Cooling air should run through the fins under a heat sink, not through the 14 mm gap between the sink's flat, 88 mm wide top and the circuit board above, so this barrier closes that gap; 2,000 are needed a year. It stands in a band 10.5 mm long, between the screw washer of one power transistor and the case of the next. Measured to one side of the sink's centreline, a thermal pad crosses the band from 7 to 35 mm, the first transistor's case reaches 4.5 mm into it from 10 to 31 mm and is 5.3 mm high with the pad, and one of its legs, which is live, rises to the board at 5 mm; the sink runs near 52 °C.

A live leg stands inside the barrier, so the material must insulate and give way. Closed-cell, flame-retardant foam does both, and a steel-rule die cuts the whole outline in one stroke.

The piece is 88 x 14 mm, the full section of the gap. At 10 mm thick it fits between the washer and the next transistor.

A plain strip would have to crush 5.3 of its 14 mm over the transistor, and would push up on the board. A notch 5.5 mm high clears the case by 0.2 mm. It runs from 4 to 35.5 mm off the centreline, so it also spans the pad, and the foam on either side stands flat on the sink. Above the notch, 8.5 mm of foam remains and yields round the leg.

Beside the transistor the notch leaves about 31.5 x 5.5 - 20.9 x 5 - 28 x 0.3 = 60 mm² open. The fin tunnels below have 9 x 6 x 19 = 1,026 mm², so I accept the leak.

CAD program (CadQuery, mm):

```python
"""Drive air dam."""

import cadquery as cq

SHORT_SPACER = 14
SINK_W = 88
DAM_T = 10
DRIVE_DAM = (SINK_W, SHORT_SPACER)
DRIVE_DAM_NOTCH = (4, 35.5, -SHORT_SPACER / 2, -1.5)  # over the transistors


def between(left, right, low, high):
    return [(left, low), (right, low), (right, high), (left, high)]


notch = cq.Workplane("XY").polyline(between(*DRIVE_DAM_NOTCH)).close().extrude(DAM_T)

result = (
    cq.Workplane("XY")
    .rect(*DRIVE_DAM)
    .extrude(DAM_T)
    .cut(notch)
    .edges("|Z")
    .fillet(1)
)
```
